The fork carriage of a 1.5 t driverless truck is a box between two upright cheeks, and this is its cross wall. Heights count from the underside of the chain plate, y from the centre line.

- The cheeks' inner faces are 400 mm apart.
- The chain plate, 20 mm thick, meets the wall's rear face at the bottom. A cover plate lies at height 370.
- Two lugs for the tilt cylinder are welded to the front face at height 55, y ±23.5. The cylinder pushes rearward with 37 kN laden, 45 kN at the relief pressure.
- A hose and cable passage of 70 mm is needed at y 111, height 80.
- M6 screws on the front hold a bus module (y -100, heights 151 and 349) and a valve block (y 46 and 174, heights 240 and 290).
- M6 screws on the rear hold a hose bracket (y 70 and 95, height 175).

One per truck, 150 a year, indoors.

The tilt cylinder sets the thickness. Suppose the wall spanned the cheeks alone: 45 kN x 400 / 4 = 4.5 kN m on a section 370 high and 15 thick gives about 325 MPa, just inside S355's yield. In fact the push enters only 45 mm above the middle of the chain plate's edge, which stands right behind it and takes most of the force. So 15 mm it is, as a flat laser-cut plate with drilled holes.

It measures 400 x 370 mm and fills the box between cheeks, chain plate and cover, to be welded to all of them.

The eight M6 holes are tapped through; 15 mm is ample thread, and no nuts are needed where a spanner would not reach. The 70 mm passage sits to one side, so the strip between the lugs and the middle of the wall stays uncut.

The model, in build123d:

```python
"""Carriage wall. x runs forward from its rear face and y to the truck's left; z is the brief's height plus 955."""

from build123d import *

SIDES = (-1, 1)  # right, left
X, Y, Z = Vector(1, 0, 0), Vector(0, 1, 0), Vector(0, 0, 1)
CUT = Mode.SUBTRACT
STRIP = 6
LIGHT = 10
MEDIUM = 15
HEAVY = 20
MAST_RAIL = RAIL_DEEP, RAIL_WIDE, RAIL_WALL = 120, 50, 15  # the masts' rolled channel
HALF_WIDTH = 510
SILL = 70
NOTCH_Z = 180
BULKHEAD_X = 535
BULKHEAD_TOP = 1100
BAY_X = BULKHEAD_X + MEDIUM
BAY_Z = 270
BALLAST_THICK = 50
TAIL_LAYERS = 3
TAIL_Z = NOTCH_Z + HEAVY
DECK_Z = TAIL_Z + TAIL_LAYERS * BALLAST_THICK
SHELF_TOP = 905
SHELF_Z = SHELF_TOP - STRIP
PANEL_X = BULKHEAD_X - LIGHT
BATTERY_SIZE = (440, 800, 440)
BATTERY_RISE = 21
BATTERY_Z = BAY_Z + LIGHT + BATTERY_RISE
BATTERY_PLUG_Z = BATTERY_SIZE[2] + 35
RAIL_GAP = 5
TROLLEY_TIE_Z = 116
MAST_Y = 330
INNER_Y = MAST_Y - RAIL_WIDE - RAIL_GAP
TIE_X = 1235
TOP_TIE_Z = (2030, 2070)
TIE_FACE = TIE_X + LIGHT
HANGER_X, ANCHOR_Z = (1200, 1240), 1750
LOOP_X = 1318
LOOP_D = 22
LOOP_BRACKET_Y = 125
LOOP_ZS = (1790, 1130)
LOOP_Y = LOOP_BRACKET_Y - LOOP_D // 2 - 3
SWITCH_Y = -245
SWITCH_ZS = (495, 600)
POLE_X = 1162
POLE_SECTION = (40, 80, 3)
POLE_HOLE_Z = 2716
CHEEK_Y = INNER_Y - RAIL_WIDE - RAIL_GAP - HEAVY  # inner face
CHEEK_Z = (955, 1335)
WALL_X, CAMERA_SHELF_X, CAMERA_SHELF_Z = 1440, 1635, 1100
SHIFTER_X = 1802
BAR_X = SHIFTER_X + HEAVY
LIP = 16
BAR_Z = (935, 935 + 407)
FORK_Y = 280
FORK_HOOK = (35, 27, 13)
HOOK_CLIP_Y = 32


def seat(at, way, across=None):
    """A place whose z axis points along way."""
    return Plane(origin=at, x_dir=across, z_dir=way).location


FLANGE = 3
EAR = 9
CASES = {
    "Motor controller": (150, 180, 55), "Main fuse": (36, 120, 35), "Main contactor": (80, 60, 55), "Fuse block": (270, 70, 35),
    "Computer": (150, 220, 60), "Safety controller": (100, 170, 60), "Converter": (100, 100, 55), "Fan": (92, 92, 25),
    "Draw-wire encoder": (50, 70, 45), "Mast valve block": (240, 80, 45), "Carriage valve block": (110, 80, 60),
    "Bus module": (180, 70, 36), "Camera": (60, 110, 55), "Charge contact": (110, 150, 14), "Charge contactor": (80, 60, 55),
}
UNITS = {
    "Motor controller-1": ("Power panel", seat((PANEL_X, -90, 780), -X, -Y)),
    "Motor controller-2": ("Power panel", seat((PANEL_X, 130, 780), -X, -Y)),
    "Main fuse-1": ("Power panel", seat((PANEL_X, -262, 920), -X, -Y)),
    "Main contactor-1": ("Power panel", seat((PANEL_X, -170, 1050), -X, -Y)),
    "Fuse block-1": ("Power panel", seat((PANEL_X, 90, 1030), -X, -Y)),
    "Computer-1": ("Shelf", Pos(950, 150, SHELF_TOP)),
    "Safety controller-1": ("Shelf", Pos(960, -200, SHELF_TOP)),
    "Converter-1": ("Shelf", Pos(960, -35, SHELF_TOP)),
    "Fan-1": ("Bulkhead", seat((BAY_X, -360, 1030), X, Y)),
    "Draw-wire encoder-1": ("Bulkhead", seat((BULKHEAD_X, -250, 185), -X, -Y)),
    "Charge contact-1": ("Left side", seat((800, HALF_WIDTH, 755), Y, -X)),
    "Charge contactor-1": ("Bulkhead front", seat((BAY_X, 60, 835), X, Y)),
    "Draw-wire encoder-2": ("Middle tie", seat((TIE_FACE, 215, 1345), X, Y)),
    "Mast valve block-1": ("Lower tie", seat((TIE_FACE, 0, 510), X, Y)),
    "Bus module-1": ("Middle tie", seat((TIE_FACE, -5, 1342), X, Y)),
    "Bus module-2": ("Carriage wall", seat((WALL_X + MEDIUM, -100, 1205), X, Z)),
    "Carriage valve block-1": ("Carriage wall", seat((WALL_X + MEDIUM, 110, 1220), X, Y)),
    "Camera-1": ("Camera shelf", Pos(1690, 0, CAMERA_SHELF_Z + LIGHT)),
}
TRUNK_D, TRUNK_CABLES_D = 32, 19  # the bundle to the mast, with and without its hoses
CLIPS = {
    "belly": (TRUNK_D, "Belly plate", (640, 250, SILL + STRIP), Z, -X),
    "turn": (TRUNK_D, "Belly plate", (980, 250, SILL + STRIP), Z, -X),
    "reach fixed": (TRUNK_D, "Belly plate", (980, 50, SILL + STRIP), Z, -X),
    "reach moving": (TRUNK_D, "Trolley front tie", (1150, -170, TROLLEY_TIE_Z), -Z, -X),
    "lower tie": (16, "Lower tie", (TIE_FACE, SWITCH_Y + 20, SWITCH_ZS[0]), X, Z),  # its screw goes in through the lower height switch's hole
    "middle tie": (22, "Middle tie", (TIE_FACE, -205, 1365), X, -Z),
    "lift fixed": (LOOP_D, "Loop bracket", (LOOP_X, -LOOP_BRACKET_Y, LOOP_ZS[0]), Y, -Z),
    "lift moving": (LOOP_D, "Service bracket", (LOOP_X, LOOP_BRACKET_Y, LOOP_ZS[1]), -Y, -Z),
    **{name: (bore, "Bulkhead edge", (BULKHEAD_X + MEDIUM / 2, y, BULKHEAD_TOP), Z, X)
       for name, bore, y in (("console right", 12, -230), ("drives", 16, -110), ("console left", 12, 130), ("mast top", TRUNK_CABLES_D, 250))},
    **{name: (bore, "Shelf", (700, y, SHELF_TOP), Z, -X) for name, bore, y in (("shelf console right", 12, -190), ("shelf console left", 12, 135), ("shelf mast", TRUNK_CABLES_D, 205))},
    **{name: (16, "Bulkhead front", (BAY_X, y, 780), X, Y) for name, y in (("charge left", 250), ("charge right", -120))},
    "mast wall": (TRUNK_CABLES_D, "Bulkhead back", (BULKHEAD_X, 250, 600), -X, -Z),
    "lidar cable": (6, "Anchor bar", (HANGER_X[1], -80, ANCHOR_Z + HEAVY / 2), X, Z),
    "lamp cable": (12, "Anchor bar", (HANGER_X[1], 40, ANCHOR_Z + HEAVY / 2), X, Z),
    "shelf right": (12, "Shelf", (700, -260, SHELF_TOP), Z, X),
    "shelf front": (6, "Shelf", (1045, -100, SHELF_TOP), Z, -X),
    "shelf left": (12, "Shelf", (700, 265, SHELF_TOP), Z, -X),
    "front stops": (12, "Shelf", (1040, -190, SHELF_Z), -Z, -X),
    "left stop": (6, "Shelf", (1035, 150, SHELF_Z), -Z, Y),
    **{name: clip for k, s, hand in ((1, -1, "right"), (2, 1, "left")) for name, clip in (
        (f"{hand} top", (12, "Bulkhead edge", (BULKHEAD_X + MEDIUM / 2, s * 300, BULKHEAD_TOP), Z, X * s)),
        (f"{hand} wall", (12, "Bulkhead back", (BULKHEAD_X, s * 480, 780), -X, Z * -s)),
        (f"{hand} castor", (12, "Castor plate", (210, s * 445, NOTCH_Z), -Z, X * -s)),
        (f"{hand} lamp", (6, "Top tie", (1170, s * 150, TOP_TIE_Z[0]), -Z, Y)),
        (f"hook {k}", (6, "Fork", (BAR_X + LIP - 25, s * (FORK_Y - HOOK_CLIP_Y), BAR_Z[0] - 0.5 - FORK_HOOK[1]), -Z, Y)),
        (f"fork {k}", (6, "Camera shelf edge", (CAMERA_SHELF_X, s * 180, CAMERA_SHELF_Z + LIGHT / 2), -X, Z * -s)))},
}


def kind(copy):
    return copy.rpartition("-")[0]


def ears(name):
    """The screw holes in a unit's flange: four on a large case, two on a small one."""
    long, wide, _ = CASES[name]
    return [(s * (long / 2 + EAR), v) for s in SIDES for v in ((15 - wide / 2, wide / 2 - 15) if min(long, wide) >= 80 else (0,))]


def clip_place(name):
    _, _, at, normal, along = CLIPS[name]
    return seat(at, normal, along)


FIXINGS = [(copy, host, place * Pos(*at, FLANGE)) for copy, (host, place) in UNITS.items() if host != "Left side" for at in ears(kind(copy))]
FIXINGS += [(name, host, clip_place(name) * Pos(0, bore / 2 + 12, FLANGE)) for name, (bore, host, *_) in CLIPS.items()]
GROMMETS = {
    "Wall grommet": (70, MEDIUM, [("Bulkhead-1", seat((BULKHEAD_X, -350, BATTERY_Z + BATTERY_PLUG_Z), X)), ("Bulkhead-1", seat((BULKHEAD_X, 250, 120), X)),
                                  ("Carriage wall-1", seat((WALL_X, LOOP_Y, 1035), X))]),
    "Deck grommet": (70, HEAVY, [("Drive deck-1", Pos(385, 205, DECK_Z)), ("Drive deck-1", Pos(400, -250, DECK_Z))]),
    "Small deck grommet": (30, HEAVY, [("Drive deck-1", Pos(309, s * 428, DECK_Z)) for s in SIDES]),
    "Shelf grommet": (40, STRIP, [("Shelf-1", Pos(625, -200, SHELF_Z))]),
    "Pole grommet": (25, POLE_SECTION[2], [("Pole-1", seat((POLE_X - POLE_SECTION[0] / 2, 0, POLE_HOLE_Z), X))]),
}


def rect(u0, u1, v0, v1, radius=0, mode=Mode.ADD):
    with Locations(((u0 + u1) / 2, (v0 + v1) / 2)):
        if radius:
            RectangleRounded(abs(u1 - u0), abs(v1 - v0), radius, mode=mode)
        else:
            Rectangle(abs(u1 - u0), abs(v1 - v0), mode=mode)


def holes(diameter, spots):
    with Locations(*spots):
        Circle(diameter / 2, mode=CUT)


def fixing_holes(host, plane):
    """M6 holes for the units and clips that this piece carries."""
    holes(6, [tuple(plane.to_local_coords(place.position))[:2] for _, on, place in FIXINGS if on == host])


def cable_holes(host, plane):
    for hole, _, seats in GROMMETS.values():
        for place in (place for on, place in seats if on == host):
            holes(hole, [tuple(plane.to_local_coords(place.position))[:2]])


SERVICE_SCREWS = [(LOOP_BRACKET_Y - u, LOOP_ZS[1]) for u in (30, 55)]

with BuildPart() as wall:
    with BuildSketch(Plane.YZ):
        rect(-CHEEK_Y, CHEEK_Y, CHEEK_Z[0], CHEEK_Z[1] - LIGHT)
        cable_holes("Carriage wall-1", Plane.YZ)
        fixing_holes("Carriage wall", Plane.YZ)
        holes(6, SERVICE_SCREWS)
    extrude(amount=MEDIUM)

result = wall.part
```
